Wires leave the hollow shaft of a robot joint above its circuit board, and they twist as the joint turns. Something must hold them on the shaft's axis so that the twist stays inside the shaft.

Heights count from the board's top face. A threaded pillar, 4.5 mm across flats with an M2.5 stud, stands 37 mm from the axis and can clamp the piece to the board. The wires are held by a split rubber grommet with a groove 13 mm across and 1 mm wide. Its lower flange, 15 mm across, hangs 1 mm below the groove, and a soft tail, 6.1 mm across, reaches 2 mm lower still. A hub of 30 mm with a 15.6 mm bore turns on the axis with its top at 9.3 mm, and the grommet must not touch it. The plugs go through before the grommet is fitted.

Allow for a 2 N pull along the axis. Dry, up to 80 °C, 2,000 a year.

The grommet's groove asks for 1 mm sheet with a 13 mm hole, so the piece is a Z of sheet: a foot under the pillar, a riser, and an arm out to the axis. It is laser cut and bent from 304, which needs no coating beside the electronics.

The arm's underside is 11 mm above the board. The grommet's flange then hangs at 10 mm, 0.7 mm over the turning hub. Its tail ends at 8 mm, inside the hub's bore, with 4.7 mm of room all round. With 2 N at the eye, the 8 mm wide strip sees 2 × 34.8 / 1.33 mm³ = 52 MPa at the pillar's edge, and the eye dips by an estimated 0.4 mm, which still clears.

The riser stands 5.5 mm inward of the pillar's centre, so its bend, 1 mm inside radius, stays clear of the pillar's hexagon. The eye has a rim 2.5 mm wide. One 2.9 mm hole takes the stud.

The model, in CadQuery:

```python
"""Cable bracket 25. A Z of sheet from a pillar to the axis, where its eye lets the plugs through and then takes a split grommet."""

import cadquery as cq

CLEARANCE = {2.5: 2.9, 3: 3.4, 4: 4.5, 6: 6.6, 8: 9}
SHEET, BRACKET_RISE, BRACKET_WIDTH, BRACKET_HEEL, BRACKET_TOE, EYE_RIM = 1, 11, 8, 5.5, 3.5, 2.5
pillar_at, eye = 37, 13

toe, riser, rim = -pillar_at - BRACKET_TOE, -pillar_at + BRACKET_HEEL, eye + 2 * EYE_RIM

side = (
    cq.Workplane("XZ")
    .moveTo(toe, 0)
    .lineTo(riser - SHEET, 0)
    .tangentArcPoint((2 * SHEET, 2 * SHEET))
    .lineTo(riser + SHEET, BRACKET_RISE - SHEET)
    .tangentArcPoint((SHEET, SHEET))
    .lineTo(rim, BRACKET_RISE)
    .lineTo(rim, BRACKET_RISE + SHEET)
    .lineTo(riser + 2 * SHEET, BRACKET_RISE + SHEET)
    .tangentArcPoint((-2 * SHEET, -2 * SHEET))
    .lineTo(riser, 2 * SHEET)
    .tangentArcPoint((-SHEET, -SHEET))
    .lineTo(toe, SHEET)
    .close()
    .extrude(rim, both=True)
)

outline = (
    cq.Workplane("XY")
    .center(toe / 2, 0)
    .rect(-toe, BRACKET_WIDTH)
    .extrude(2 * BRACKET_RISE, both=True)
    .union(cq.Workplane("XY").circle(rim / 2).extrude(2 * BRACKET_RISE, both=True))
)

bracket = (
    side.intersect(outline)
    .faces(">Z")
    .workplane(origin=(0, 0, 0))
    .hole(eye)
    .pushPoints([(-pillar_at, 0)])
    .hole(CLEARANCE[2.5])
)

result = bracket
```
